- The hand knob in the middle of a cart's drive wheel. Pulled out 6 mm, it frees the wheel so that the cart can be pushed.
- It mounts on a round cup, 30 mm across. Datum: the cup's end face. An M12 stud stands 9 mm out of it, threaded over its last 6.3 mm.
- Two 4 mm screw ends, on a 42 mm circle, stand level with the datum. Their nuts, 7 mm across flats, end 1 mm lower.
- Wheel screws on a 66 mm circle end 5 mm below the datum.
- Pull: about 30 N, often with wet gloves.
- It must be seen at once as a control, and may stand out at most 40 mm from the datum.
- Sun, rain, knocks against door frames.
- 800 a year.

The outline has seven lobes, about 64 mm over their tips. They keep wet gloves from slipping round, but they run along the pull and give no hold against it. On a plain skirt that narrows toward the hand by 2 degrees, at a friction of 0.2, a pull of 30 N would take 30 / (2 x (0.2 - 0.035)) = 91 N of squeeze from each side, too much for many hands. So the face has a lip all round, 4 mm wide and 3 mm thick, about 73 mm over its own lobes. Fingertips hook behind it, 14 mm above the wheel screws, and pull without squeezing. The skirt's outside widens toward the lip, and the mould parts round the lip's edge, so a plain two-part mould still does. The knob stands only 12 mm beyond the cup. Even so it is the widest point of the cart running straight, 23.5 mm outside the tyre, and door frames strike it first. A knock on the face goes through the boss into the cup; one on lip or skirt meets only 3 mm of plastic in the lip and 2.1 to 2.8 mm in the skirt, and is still to be tried on a first moulding.

ASA keeps its colour and toughness in sunlight, and is moulded in red. It is too soft to trust with the M12 thread, so a thin steel nut is moulded in. A 26 mm boss surrounds the nut and seats on the cup: the steel thread takes the pull, and the knob stops square. The boss stays inside the two screw ends, and the hollow round it clears them.

The top is 2.4 mm thick. The skirt has 2 degrees of draft inside and out, and thickens from 2.1 mm at its open edge to 2.8 mm at the lip. Where top, lip and skirt meet, the plastic is about 4 mm thick, and the face may sink a little there. Inside corners and the corner behind the lip are rounded by half a wall, and the lip's edge by 1.5 mm in front and 0.5 mm behind. The 1 mm left between them is straight; the mould parts there, so it needs no draft. Three fine rings are moulded into the face.

The part in CadQuery (millimetres):

```python
"""Hub cap. It screws onto the cup's stud until its boss seats. z = 0 is the skirt's open edge and +z points away from the wheel; the datum, the cup's end face, is at z = 1."""

import math
import cadquery as cq

KNOB_D, KNOB_LOBES, KNOB_H, KNOB_WALL, KNOB_RINGS = 67, 7, 13, 2.4, (7, 15, 23)
KNOB_BOSS_D, KNOB_BOSS_Z, KNOB_NUT_Z = 26, 1, 4  # round the moulded-in nut
KNOB_LIP_W, KNOB_LIP_T = 4, 3  # round the face, for fingertips to hook behind
KNOB_FILLET = KNOB_WALL / 2  # under the top, at skirt and boss, and behind the lip


def polar(d, count, start=0):
    return [(d / 2 * math.cos(math.radians(start + 360 * k / count)), d / 2 * math.sin(math.radians(start + 360 * k / count))) for k in range(count)]


def half_section(points):
    """Half section (radius, z) of a round piece."""
    return cq.Workplane("XZ").polyline(points).close()


def ring_line(r, z):
    """Section of a fine groove moulded into a face."""
    return half_section([(r - 0.6, z), (r, z - 0.4), (r + 0.6, z)])


def lobes(d):
    """Rounded corners joined by slightly hollow sides."""
    tips = polar(d, KNOB_LOBES)
    outline = cq.Workplane("XY").moveTo(*tips[0])
    for tip in tips[1:] + tips[:1]:
        outline = outline.sagittaArc(tip, 0.5)
    return cq.Sketch().face(outline.wire().val()).vertices().fillet(d / 2 - 25).reset()


def make_thin_nut():
    """ISO 4035 M12."""
    return cq.Workplane("XY").polygon(6, 18 / math.cos(math.radians(30))).circle(12 / 2).extrude(6)


under, lip_z = KNOB_H - KNOB_WALL, KNOB_H - KNOB_LIP_T

# upside down here; in the knob it widens toward the lip
skirt = cq.Workplane("XY").placeSketch(lobes(KNOB_D)).extrude(lip_z, taper=2)

cap = (
    cq.Workplane("XY", origin=(0, 0, lip_z))
    .placeSketch(lobes(KNOB_D + 2.3 * KNOB_LIP_W))
    .extrude(KNOB_LIP_T)  # no draft: the mould parts at the lip's edge
    .faces(">Z").edges().fillet(1.5)
    .faces("<Z").edges().fillet(0.5)
)
cap = cap.union(skirt.rotate((0, 0, 0), (1, 0, 0), 180).translate((0, 0, lip_z)))
cap = (
    cap.faces("|Z").faces(">Z[1]")
    .wires(cq.selectors.LengthNthSelector(0)).edges()
    .fillet(KNOB_FILLET)
)

cavity = cq.Workplane("XY").placeSketch(lobes(KNOB_D - 2.3 * KNOB_WALL)).extrude(under, taper=2)
boss = half_section(
    [(7, KNOB_NUT_Z), (7.1, KNOB_BOSS_Z), (KNOB_BOSS_D / 2 - 0.5, KNOB_BOSS_Z), (KNOB_BOSS_D / 2, under), (12 / 2, under)]
).revolve(360, (0, 0), (0, 1))
cap = cap.cut(cavity).union(boss)
cap = (
    cap.faces("|Z").faces(">Z[-2]")
    .faces(cq.selectors.AreaNthSelector(-1)).edges()
    .fillet(KNOB_FILLET)
)

cap = cap.cut(make_thin_nut().translate((0, 0, KNOB_NUT_Z)))
for r in KNOB_RINGS:
    cap = cap.cut(ring_line(r, KNOB_H).revolve(360, (0, 0), (0, 1)))

result = cap
```
